This housing holds the two steel rotors of an oil-injected screw compressor, at up to 3,600 rpm. 600 a year.

Origin on the male axis at the bores' inlet end; x toward the outlet, z up, mm.
- Rotors: Ø91.9 on y 0, Ø75.9 on y −66; space 105 long; 0.12 tip gap, 0.10 between flanks.
- Roller bearings, 62 × 16 and 52 × 15, from x −14 outward; necks Ø37 and Ø32.
- Bell at x −34: M10 at y 45 and −111, z ±56.
- Outlet casing at x 105: M10 likewise, also (−33, 63) and (3, −63); Ø8 dowels at (55, −30), (−121, 24).
- Intake valve on z 88: Ø76 throat at (36, −33), M8 on 94 square.
- Feet on z −95: M10 at (55, 0), (55, −66).
- Oil: G1/2 at (60, −136, 0), G1/8 at (36, −94, 52).
- Inside: 16 bar, 70 K warming.

The 0.10 mm flank gap decides the material. With 70 K of warming, aluminium would spread the 66 mm centres 0.05 mm more than the steel rotors grow: 66 × 70 × 0.0000115. Grey iron grows nearly with them.

Sand casting lets cores form the bores, the throat and the inlet port. The mould parts at the rotor axes, with 1.5° draft and 2 to 4 mm of stock on the main faces. The barrel's wall is about 9 mm; as a plain ring it would see 1.6 × 46 / 9 = 8 MPa.

The bores are finished to 92.14 and 76.14 mm. The throat runs right through the cusp between them, so no bridge of metal blocks the intake. An 8 mm deep port in the end wall also fills the pockets from their ends.

An oil gallery at y −110 feeds the bearings at both ends. The O-ring groove in each end face runs round both rotors and this gallery, so one ring seals each joint.

CAD program (build123d, mm):

```python
"""Rotor housing."""

import math
from typing import NamedTuple
from build123d import *

X, Y, Z = Vector(1, 0, 0), Vector(0, 1, 0), Vector(0, 0, 1)
ORIGIN = (0, 0, 0)
CUT = Mode.SUBTRACT
G18, G14, G12, G34 = 9.73, 13.16, 20.96, 26.44  # ISO 228 pipe threads; those without a bonded seal are made up with thread sealant
NPT34, UNF34 = 26.67, 19.05  # 3/4 NPT and 3/4-16 UNF, not used on this part
PITCH = {G18: 0.907, G14: 1.337, G12: 1.814, G34: 1.814, NPT34: 1.814, UNF34: 1.588,
         4: 0.7, 5: 0.8, 6: 1, 8: 1.25, 10: 1.5, 12: 1.75, 16: 1.5, 20: 1.5, 25: 1.5, 30: 1.5, 32: 1.5, 36: 1.5}
TAP_DRILL = {G18: 8.8, G14: 11.8, G12: 19.1, G34: 24.6, UNF34: 17.5, 5: 4.2, 6: 5, 8: 6.8, 10: 8.5, 12: 10.2, 30: 28.5, 36: 34.5}
CLEAR = {3: 3.4, 4: 4.5, 5: 5.5, 6: 6.6, 8: 9, 10: 11, 12: 13.5}  # ISO 273 clearance holes
SPOT_FACE = {8: 16, 10: 18, 12: 36, G18: 18, G14: 22, G34: 40}
DECK_Z = 650
DRIVE_Y, MOTOR_X = 115, 330
MOTOR_AXIS = 132
MOUNT_H = 30
BRACKET_T = 5
DRIVE_Z = DECK_Z + MOUNT_H + BRACKET_T + MOTOR_AXIS
BELL_L = 171
MALE_LOBES, FEMALE_LOBES, CENTRES = 5, 6, 66
MALE_PITCH_R = CENTRES * MALE_LOBES / (MALE_LOBES + FEMALE_LOBES)
FEMALE_PITCH_R = CENTRES - MALE_PITCH_R
LOBE_H, ROOT_H = 16, 2  # the generating rack above and below its pitch line
BORE_L = 105
FLANK_GAP = 0.05
TIP_GAP = 0.12
MALE_TIP, FEMALE_TIP = 2 * (MALE_PITCH_R + LOBE_H - FLANK_GAP), 2 * (FEMALE_PITCH_R + ROOT_H - FLANK_GAP)
MALE_BORE, FEMALE_BORE = MALE_TIP + 2 * TIP_GAP, FEMALE_TIP + 2 * TIP_GAP
MALE_BEARING, FEMALE_BEARING = (30, 62, 16), (25, 52, 15)  # NU206 and NU205: bore, outside, width
SHOULDER = 4  # behind an outer ring
SEAT_LEAD = (0.8, 0.8)
INLET_NECK = 7.4
ROTOR_AXES = ((0, MALE_BORE, MALE_BEARING), (-CENTRES, FEMALE_BORE, FEMALE_BEARING))
END_WALL = 14
INLET_FACE = -34
CASE_FLANGE = 14
MIDDLE = -CENTRES / 2
FLANGE_SIZE = (196, 148, 24)
OUTLET_FLANGE_T = 18
DRAFT, STOCK, BLEND, CORE_EDGE, CAST_WALL = 1.5, 3, 3, 2.5, 9  # sand castings: degrees, machining stock, fillets
RIDGE_STOCK = STOCK + 1  # where the parting crosses a machined face
CORNER_BOLTS = [(MIDDLE + y, z) for y in (-78, 78) for z in (-56, 56)]
CASING_BOLTS = CORNER_BOLTS + [(MIDDLE, 63), (3, -63)]
DOWELS = [(55, -30), (-121, 24)]
DOWEL_PRESS = 7.98
CASE_SEAL_R = 52
JOINT_CORD = 2.5
INLET_CLOSES, INLET_HUBS, INLET_DEEP = (265, 250), (28, 22), 8  # axial inlet port, male and female: degrees from the mesh, inner radius
INTAKE_PAD = (36, -33, 88)
INTAKE_BOLTS = 94
INTAKE_BORE = 76
NECK_FOOT, NECK_CHEEK, PAD_CORNER = 20, 26, 5
INJECTION_PORT = (60, -136, 0)
SCAVENGE_PORT = (36, -94, 52)
OIL_GALLERY, GALLERY_DEEP, OIL_GROOVE = -110, 64, (6, 2)  # to the bearings at both ends; width and depth
AIR_FOOT_X, AIR_FOOT_Z = 55, -95
SCREW_SEAT_R = 7
INTAKE_FOOT_T = 12


def at(point, way=Z, x=None):
    """A place at point whose z points along way."""
    return Location(Plane(origin=point, x_dir=x, z_dir=way))


def facing(point, way, x=None):
    """A sketch plane at point whose normal is way."""
    return Plane(origin=point, x_dir=x, z_dir=way)


def corners(w, h):
    return [(sx * w / 2, sy * h / 2) for sx in (-1, 1) for sy in (-1, 1)]


def rod(d, start, way, length, mode=Mode.ADD):
    with Locations(at(start, way)):
        Cylinder(d / 2, length, align=(Align.CENTER, Align.CENTER, Align.MIN), mode=mode)


def bore(d, start, way, length):
    rod(d, start, way, length, CUT)


class Drilling(NamedTuple):
    """Like holes that run from their places along -z; depth is that of the full diameter."""
    places: list
    d: float
    depth: float
    thread: float = 0
    thread_depth: float = 0
    point: float = 140
    reamed: bool = False

    @property
    def tip(self):
        return self.depth + self.d / 2 / math.tan(math.radians(self.point / 2))


def tapping(places, thread, depth, drilled=None, point=140):
    return Drilling(places, TAP_DRILL[thread], drilled or depth + math.ceil(2.5 * PITCH[thread]), thread, depth, point)


def within(home, places, grip=0):
    """Where screws or fittings enter the piece that stands at home."""
    return [home.inverse() * p * Pos(0, 0, -grip) for p in places]


def holes(table):
    for hole in table:
        mouth = [(hole.d / 2, -hole.thread_depth), (hole.thread / 2, -hole.thread_depth), (hole.thread / 2, 0)] if hole.thread else [(hole.d / 2, 0)]
        with BuildPart(mode=Mode.PRIVATE) as room:
            turned([(0, 0), (0, -hole.tip), (hole.d / 2, -hole.depth), *mouth])
        add([place * room.part for place in hole.places], mode=CUT)


def prism(plane, points, depth, r=0, mode=Mode.ADD):
    with BuildSketch(plane) as outline:
        Polygon(*points, align=None)
        if r:
            fillet(outline.vertices(), r)
    extrude(outline.sketch, depth, dir=plane.z_dir, mode=mode)


def turned(points, start=ORIGIN, way=Z, mode=Mode.ADD):
    """A profile of (radius, height) revolved about way."""
    radial = facing(start, way).x_dir
    with BuildSketch(facing(start, radial.cross(way), radial)) as profile:
        Polygon(*points, align=None)
    revolve(profile.sketch.faces(), Axis(start, way), mode=mode)


def groove_size(cord):
    """Width and depth of a face groove that squeezes an O-ring by a fifth."""
    return 1.36 * cord, 0.8 * cord


def lean(height):
    return height * math.tan(math.radians(DRAFT))


def boss(d, top, way, length):
    """A cast boss that widens by the draft from its top along way."""
    turned([(0, 0), (d / 2, 0), (d / 2 + lean(length), length), (0, length)], top, way)


def blend(part, r=BLEND):
    """Fillets where the last feature meets the casting."""
    fillet(part.edges(Select.NEW), r)


def face_off(point, way):
    """Machines away what stands beyond the plane through point."""
    split(bisect_by=facing(point, way), keep=Keep.BOTTOM)


def seat(d, start, way, depth, lead=SEAT_LEAD):
    """A bored seat with its lead-in."""
    turned([(0, 0), (d / 2 + lead[0], 0), (d / 2, lead[1]), (d / 2, depth), (0, depth)], start, way, CUT)


AIR = Pos(MOTOR_X + BELL_L - INLET_FACE, DRIVE_Y, DRIVE_Z)
FEMALE = AIR * Pos(0, -CENTRES)
INTAKE = AIR * Pos(INTAKE_PAD)
GALLERY_ENDS = [AIR * at((x, OIL_GALLERY, 0), way) for x, way in ((INLET_FACE, -X), (BORE_L, X))]
CASE_JOINTS = [at((x, MIDDLE, 0), way, Y) for x, way in ((INLET_FACE, -X), (BORE_L, X))]
AIR_FOOT_BOLTS = [p * at((AIR_FOOT_X, 0, AIR_FOOT_Z - BRACKET_T), -Z) for p in (AIR, FEMALE)]
CASING_SCREWS = [AIR * at((BORE_L + CASE_FLANGE, y, z), X) for y, z in CASING_BOLTS]
INTAKE_SCREWS = [INTAKE * Pos(x, y, INTAKE_FOOT_T) for x, y in corners(INTAKE_BOLTS, INTAKE_BOLTS)]


def parted(face, back, high, wide):
    """Keeps what lies between two faces that lean toward each other from the parting at the rotor axes."""
    slope = math.copysign(lean(high), back - face)
    outline = [(face + slope, -high), (back - slope, -high), (back, 0), (back - slope, high), (face + slope, high), (face, 0)]
    prism(Plane.XZ.offset(-wide), outline, 2 * wide, mode=Mode.INTERSECT)


def case_flange(face, back):
    (w, h, r), way = FLANGE_SIZE, math.copysign(1, back - face)
    ridge = back + way * lean(h / 2)
    with BuildPart(mode=Mode.PRIVATE) as flange:
        with BuildSketch(facing((face - way, MIDDLE, 0), X * way, Y)) as outline:
            Trapezoid(w, h / 2, 90 - DRAFT, align=(Align.CENTER, Align.MIN))
            fillet(outline.vertices().group_by(Axis.Y)[-1], r)
            mirror(about=Plane.XZ)
        extrude(amount=abs(ridge - face) + 2)
        parted(face, ridge, h, w)
    add(flange.part)


def joint_groove(place, r):
    wide, deep = groove_size(JOINT_CORD)
    with BuildSketch(Plane(place)) as groove:
        SlotCenterToCenter(CENTRES, 2 * r + wide)
        SlotCenterToCenter(CENTRES, 2 * r - wide, mode=CUT)
    extrude(groove.sketch, -deep, mode=CUT)


def oil_groove(x, way, start, end, deep=OIL_GROOVE[1]):
    """A groove along the line of centres."""
    with BuildSketch(facing((x, (start + end) / 2, 0), way, Y)) as groove:
        SlotCenterToCenter(end - start, OIL_GROOVE[0])
    extrude(groove.sketch, deep, mode=CUT)


def rotor_housing_casting():
    pad_x, pad_y, _ = INTAKE_PAD
    top = INTAKE_PAD[2] + STOCK
    with BuildPart() as part:
        with BuildSketch(Plane.YZ.offset(INLET_FACE)) as barrel:
            for y, rotor, _ in ROTOR_AXES:
                with Locations((y, 0)):
                    Circle(round(rotor / 2) + CAST_WALL)
            with Locations((OIL_GALLERY, 0)):
                Circle(CAST_WALL)
            fillet([v for v in barrel.vertices() if abs(v.Y) > 1], 12)
        extrude(amount=BORE_L - INLET_FACE)
        with BuildSketch(facing((pad_x, pad_y, NECK_FOOT), Z, X)) as neck:
            Circle(INTAKE_BORE / 2 + CAST_WALL + 3)
            with GridLocations(INTAKE_BOLTS, 0, 2, 1):  # cheeks for the screws of the intake valve
                RectangleRounded(NECK_CHEEK, INTAKE_BOLTS + NECK_CHEEK, PAD_CORNER)
            with Locations((0, SCAVENGE_PORT[1] - pad_y - RIDGE_STOCK)):  # rib for the scavenge fitting
                RectangleRounded(NECK_CHEEK, 32, PAD_CORNER, align=(Align.CENTER, Align.MIN))
            fillet(neck.vertices().sort_by_distance(ORIGIN)[:6], 2 * BLEND)
        extrude(amount=top - NECK_FOOT, taper=DRAFT)
        blend(part)
        case_flange(INLET_FACE - RIDGE_STOCK, INLET_FACE + CASE_FLANGE + 1.5)
        blend(part)
        case_flange(BORE_L + RIDGE_STOCK, BORE_L - OUTLET_FLANGE_T)
        blend(part)
        for y, _, _ in ROTOR_AXES:  # feet
            boss(26, (AIR_FOOT_X, y, AIR_FOOT_Z - STOCK), Z, -AIR_FOOT_Z)
            blend(part)
        turned([(0, -lean(17)), (17, 0), (17, 45), (0, 45)], Vector(INJECTION_PORT) - Y * STOCK, Y)
        blend(part)
    return part.part


def rotor_housing_core():
    """Rotor bores and bearing seats less their stock, the intake throat and the axial inlet port."""
    pad_x, pad_y, pad_z = INTAKE_PAD
    male, female = (Vector(y, 0) + Vector(side * 70, 0).rotate(Axis.Z, side * a) for (y, _, _), a, side in zip(ROTOR_AXES, INLET_CLOSES, (-1, 1)))
    with BuildPart() as part:
        with BuildSketch(Plane.YZ.offset(-INLET_DEEP)) as port:
            for y, rotor, _ in ROTOR_AXES:
                with Locations((y, 0)):
                    Circle(round(rotor / 2) - STOCK - 1)
            for (y, _, _), hub in zip(ROTOR_AXES, INLET_HUBS):
                with Locations((y, 0)):
                    Circle(hub, mode=CUT)
            Polygon((0, 0), (0, 8), (-CENTRES, 8), (-CENTRES, 0), female, male, align=None, mode=CUT)
            fillet(port.vertices(), BLEND)
        extrude(amount=INLET_DEEP + STOCK + CORE_EDGE)
        fillet(part.edges().group_by(Axis.X)[0], CORE_EDGE)
        for y, rotor, (journal, outside, _) in ROTOR_AXES:
            with BuildPart():
                rod(round(rotor) - 2 * STOCK, (STOCK, y, 0), X, BORE_L)
                fillet(edges().sort_by(Axis.X)[0], CORE_EDGE)
            rod(journal + 1, (STOCK, y, 0), -X, 30)
            rod(outside - 2 * STOCK, (-END_WALL - STOCK, y, 0), -X, -END_WALL - INLET_FACE)
            fillet(part.edges(Select.LAST).filter_by(GeomType.CIRCLE).group_by(SortBy.RADIUS)[-1].sort_by(Axis.X)[-1], CORE_EDGE)
        rod(INTAKE_BORE, (pad_x, pad_y, NECK_FOOT), Z, pad_z + STOCK - NECK_FOOT)  # right through the cusp between the bores
    return part.part


def screw_seats():
    """Outlines, as (z, x), of the seats milled from the side for the bell screws, each with its floor and its side."""
    x = INLET_FACE + CASE_FLANGE
    for y, z in CORNER_BOLTS:
        side, near, far = math.copysign(1, y), z - math.copysign(17, z), z + math.copysign(30, z)
        yield [(near, x), (far, x), (far, x + 15), (near, x + 15)], y - side * 9, side


ROTOR_HOUSING_HOLES = [
    Drilling([at((INLET_FACE, y, z), -X) for y, z in CORNER_BOLTS], CLEAR[10], CASE_FLANGE + 1),
    tapping(within(AIR, CASING_SCREWS, CASE_FLANGE), 10, OUTLET_FLANGE_T + 5),
    tapping(within(AIR, INTAKE_SCREWS, INTAKE_FOOT_T), 8, 16),
    tapping(within(AIR, AIR_FOOT_BOLTS, BRACKET_T), 10, 18),
    Drilling([at((BORE_L, y, z), X) for y, z in DOWELS], DOWEL_PRESS, OUTLET_FLANGE_T + 4, reamed=True),
    tapping([at(INJECTION_PORT, -Y)], G12, 16, drilled=19),
    Drilling([at(INJECTION_PORT, -Y)], 8, OIL_GALLERY - INJECTION_PORT[1] + 1),
    Drilling([at(INJECTION_PORT, -Y)], 3.5, 34),  # injects 20 litres a minute into the first closed pocket
    tapping(within(AIR, GALLERY_ENDS), 8, 14, drilled=GALLERY_DEEP),
    Drilling(within(AIR, GALLERY_ENDS[1:]), 6, BORE_L - INLET_FACE - GALLERY_DEEP + 1),  # joins the gallery's halves
    Drilling([at((-END_WALL, y, outside / 2 - 3.5), -X) for y, _, (_, outside, _) in ROTOR_AXES], 6, 8),  # drains of the inlet bearings
    tapping([at(SCAVENGE_PORT, -Y)], G18, 10, drilled=25),
]

with BuildPart() as part:
    add(rotor_housing_casting())
    add(rotor_housing_core(), mode=CUT)
    for point, way in ((X * INLET_FACE, -X), (X * BORE_L, X), (INTAKE_PAD, Z), (Z * AIR_FOOT_Z, -Z), (INJECTION_PORT, -Y)):
        face_off(point, way)
    bore(SPOT_FACE[G18], SCAVENGE_PORT, -Y, 10)
    for outline, floor, side in screw_seats():
        prism(Plane.ZX.offset(floor), outline, side * 40, SCREW_SEAT_R, CUT)
    for y, rotor, (journal, outside, _) in ROTOR_AXES:
        bore(rotor, (0, y, 0), X, BORE_L)
        bore(journal + INLET_NECK, (0, y, 0), -X, END_WALL)
        bore(outside - 2 * SHOULDER, (2 - END_WALL, y, 0), -X, 2)
        seat(outside, (INLET_FACE, y, 0), X, -END_WALL - INLET_FACE)  # H7
    for place in CASE_JOINTS:
        joint_groove(place, CASE_SEAL_R)
    oil_groove(INLET_FACE, X, OIL_GALLERY - 1, 0)
    holes(ROTOR_HOUSING_HOLES)

result = part.part
```
